The second bone of a robot's thumb lies between two hinges, 33 mm apart. The outer one has no motor: a cord makes it follow the inner one. Origin: inner axis (x); z outward, y to the back.

- Both neighbours are forks, 11.6 mm wide inside, that hold 3 mm pins. This part holds the bushes, 4.5 mm outside with a 0.75 mm flange.
- Inner hinge: a tendon leaves its pulley (13.8 mm across, cord radius 6.5 mm) in the plane x = -0.85, and ends here with up to 386 N.
- The follower cord, in the plane x = -2.5, runs from the back of a 4.5 mm radius at z = 0 to the palm side of an equal one at z = 33.
- A return spring's leg, of 0.6 mm wire, rests at each end, 2.9 mm above the axis at 8 mm from it: the inner spring's in the plane x = 2.9, the outer one's in x = 0.3.
- The fingertip sensor's lead, 0.7 mm thick, runs through on the palm side, about 3 mm below the axes at mid-length and lower toward the hinges.
- A cover is pressed on with two 2.1 mm pegs at x = ±1.7, z = 19.4.
- The inner joint must stop just past straight, on two lugs of its fork. They stand before this link's cheeks, with their faces at z = -4.3, from y = 3.4 to 4.8.
- 20 N at the tip, 55 mm out; 10,000 a year.

Because both neighbours are forks, this link has a tongue at each end. It is a die-cast A380 channel, open to the palm side for the cords, with a 1.4 mm web at the back. The cheeks are milled to 9.9 mm over both; with two flanges they leave 0.1 mm of play a side. The bush seats are reamed in line.

The web starts 7.2 mm from the axis, clear of the pulley's 6.9 mm rim. Its end is rounded, so the tendon bends over it gently to a countersunk hole, where it is knotted.

The follower cord crosses the channel at asin(9 / 33) = 16 degrees. At the low wall behind the inner hinge it is therefore still 2.3 mm above the axis, where a 2 mm hole lets it through. The same wall takes the inner spring's leg; the outer one's leans on the web's underside. A square corner on the inner tongue is the stop. The two 2 mm peg holes go into a thickened strip of the web.

The part in CadQuery (millimetres):

```python
"""Thumb middle link."""

import math
import cadquery as cq

DRAFT = 1.2
LEAD_IN = 0.3
ROOT_R = 0.5
PIN_D = 3
BUSH = (PIN_D, 4.5, 2, 7.5, 0.75)  # bore, outside, width, flange, flange width, which is its wall; 47 MPa at the rated load, of 250 allowed
TONGUE, TONGUE_R, FORK_R = (3.6, 5.2), 5.2, 4  # the cheeks' inner and outer faces as cast, and their ends
FORK_FACE, END_PLAY, FACED, FACING_D = 5.8, 0.1, 4.1, 6  # a fork's milled faces; the play at each flange; how far past the axis the cutter goes, and its diameter
TONGUE_FACE = FORK_FACE - END_PLAY - BUSH[4]
WEB = (3.4, 4.8)
WEB_START = 7.2
STOP, STOP_GAP = 4.2, 0.12  # a tongue's square corner meets the fork's lugs 1 degree past straight
SMALL_R = 4.5
CORD_X = -2.5
SECOND_X = -0.85
LAST_X = 2.9
LEG_HOLE, LEG_MOUTH, CORD_HOLE, CORD_MOUTH = 1.2, 1.55, 1.1, 2.3
LEG_Y, MIDDLE_WALL_FOOT, ANCHOR_WALL = WEB[0] - LEG_HOLE / 2, -2.1, 2.5
HORN = WEB[1] - WEB[0]
ANCHOR_Z = 11.2
THUMB_MIDDLE = 33
PEG_D = 2
PEG_X = 1.7
COVER_RIB = 14


def lean(depth, angle=DRAFT):
    return depth * math.tan(math.radians(angle))


def cheek_section(half, top):
    """The end view of a link: drafted both ways from the hinge's plane."""
    right = [(half - lean(7), -7), (half, 0), (half - lean(top), top)]
    return right + [(-x, y) for x, y in right[::-1]]


def channel(half, z0, z1, top, round_end=False):
    """The core's steel between the cheeks; z0 and z1 hold at the web's underside."""
    back = lean(7 + WEB[0])
    outline = cq.Sketch().rect(z1 - z0 + 2 * back, 2 * (half + lean(7)))
    if round_end:
        outline = outline.vertices().fillet(ROOT_R + 0.4).reset()
    core = (
        cq.Workplane("ZX", origin=(0, -7, (z0 + z1) / 2))
        .placeSketch(outline)
        .extrude(top + 7, taper=DRAFT)
    )
    return core.faces(">Y").edges().fillet(ROOT_R) if round_end else core


def horn(half, z=WEB_START, radius=HORN):
    """The cavity's steel that rounds the web's end for a cord."""
    y = WEB[1] - radius
    wide = half + lean(9 - y)
    diagonal = radius * math.sqrt(0.5)
    sides = (
        cq.Workplane("XY", origin=(0, 0, -1))
        .polyline([(-half, y), (half, y), (wide, 9), (-wide, 9)])
        .close()
        .extrude(z + radius + 2)
    )
    return (
        cq.Workplane("YZ", origin=(-half - 1, 0, 0))
        .moveTo(y, 0)
        .lineTo(9, 0)
        .lineTo(9, z + radius)
        .lineTo(y + radius, z + radius)
        .threePointArc((y + diagonal, z + radius - diagonal), (y, z))
        .close()
        .extrude(2 * (half + 1))
        .intersect(sides)
    )


def link_cores(length, peg_z):
    """They leave a wall at the inner spring's leg, and a rib for the cover's pegs."""
    half = TONGUE[0]
    rib = (
        cq.Workplane("XZ", origin=(0, WEB[0] + 1, peg_z))
        .rect(18, 3.8)
        .extrude(WEB[0] + 1 - 2.2, taper=DRAFT)
    )
    return (
        channel(half, -9, WEB_START, WEB[0])
        .union(channel(half, -9, STOP + STOP_GAP, 12))
        .union(channel(half, length - WEB_START, length + 9, 12))
        .union(channel(half, WEB_START + ANCHOR_WALL, length, WEB[0], round_end=True))
        .union(channel(half, WEB_START - 2, WEB_START + ANCHOR_WALL + 2, MIDDLE_WALL_FOOT))
        .cut(rib)
    )


def cast_link(length, peg_z):
    """A channel that is open to the palm side, with tongues that carry the bushes."""
    half = TONGUE[1] + 1
    rise = [(FORK_R, 0), (FORK_R, 5), (WEB[1], 6.5)]  # room for the covers' hoods, which close the gaps over the bent hinges
    side = [(-FORK_R, 0), *rise, *[(y, length - z) for y, z in rise[::-1]], (-FORK_R, length)]
    stop = [(0, 0), (0, -STOP - lean(TONGUE_R)), (TONGUE_R, -STOP), (TONGUE_R, 0)]
    plane = cq.Workplane("YZ", origin=(-half, 0, 0))
    section = (
        cq.Workplane("XY", origin=(0, 0, -9))
        .polyline(cheek_section(TONGUE[1], 6))
        .close()
        .extrude(length + 18)
    )
    return (
        plane.polyline(side).close().extrude(2 * half)
        .union(plane.circle(TONGUE_R).extrude(2 * half))
        .union(plane.center(0, length).circle(TONGUE_R).extrude(2 * half))
        .union(cq.Workplane("YZ", origin=(-half, 0, 0)).polyline(stop).close().extrude(2 * half))
        .intersect(section)
        .cut(link_cores(length, peg_z))
        .cut(horn(TONGUE[0] - lean(WEB[0])))
    )


def facing(z, up, sweep=6, reach=FACED):
    """Both cheeks of a hinge are milled in one set-up, by a cutter that points down beside them."""
    offset = TONGUE_FACE + FACING_D / 2
    return (
        cq.Workplane("XY", origin=(0, 0, z - up * reach))
        .pushPoints([(-offset, 0), (offset, 0)])
        .slot2D(2 * sweep + FACING_D, FACING_D, 90)
        .extrude(up * (2 * reach + 2))
    )


def wall_hole(x, y, d, depth):
    """A hole along the link, into the wall at the web's start."""
    return cq.Workplane("XY", origin=(x, y, WEB_START - 0.2)).circle(d / 2).extrude(depth + 0.2)


def coupling_slant(length):
    """The coupling cord crosses the middle link from the back to the palm side."""
    return math.degrees(math.asin(2 * SMALL_R / length))


length = THUMB_MIDDLE
peg_z = (COVER_RIB + length - WEB_START - 1) / 2
crossing = round(lean(length / 2 - WEB_START - ANCHOR_WALL / 2, coupling_slant(length)), 1)

link = cast_link(length, peg_z).cut(facing(0, -1)).cut(facing(length, 1))

# bearing seats, with a lead-in on both cheeks
link = (
    link.copyWorkplane(cq.Workplane("YZ", origin=(TONGUE_FACE, 0, 0)))
    .pushPoints([(0, 0), (0, length)])
    .cskHole(BUSH[1], BUSH[1] + 2 * LEAD_IN, 90, depth=TONGUE_FACE)
    .copyWorkplane(cq.Workplane("ZY", origin=(-TONGUE_FACE, 0, 0)))
    .pushPoints([(0, 0), (length, 0)])
    .cskHole(BUSH[1], BUSH[1] + 2 * LEAD_IN, 90, depth=TONGUE_FACE)
)

# the cover's pegs and the cord's knot, from the back of the web
link = (
    link.copyWorkplane(cq.Workplane("ZX", origin=(0, WEB[1], 0)))
    .pushPoints([(peg_z, -PEG_X), (peg_z, PEG_X)])
    .cskHole(PEG_D, PEG_D + 0.4, 90, depth=4.2)
    .copyWorkplane(cq.Workplane("ZX", origin=(0, WEB[1], 0)))
    .pushPoints([(ANCHOR_Z, SECOND_X)])
    .cskHole(CORD_HOLE, CORD_MOUTH, 90, depth=2.4)
)

# the coupling cord, and the spring's leg; the point of a larger drill leaves a lead-in
result = (
    link.cut(wall_hole(CORD_X, crossing, 2, ANCHOR_WALL + 0.9))
    .cut(wall_hole(LAST_X, LEG_Y, LEG_MOUTH, 0.2))
    .cut(wall_hole(LAST_X, LEG_Y, LEG_HOLE, ANCHOR_WALL + 0.9))
)
```
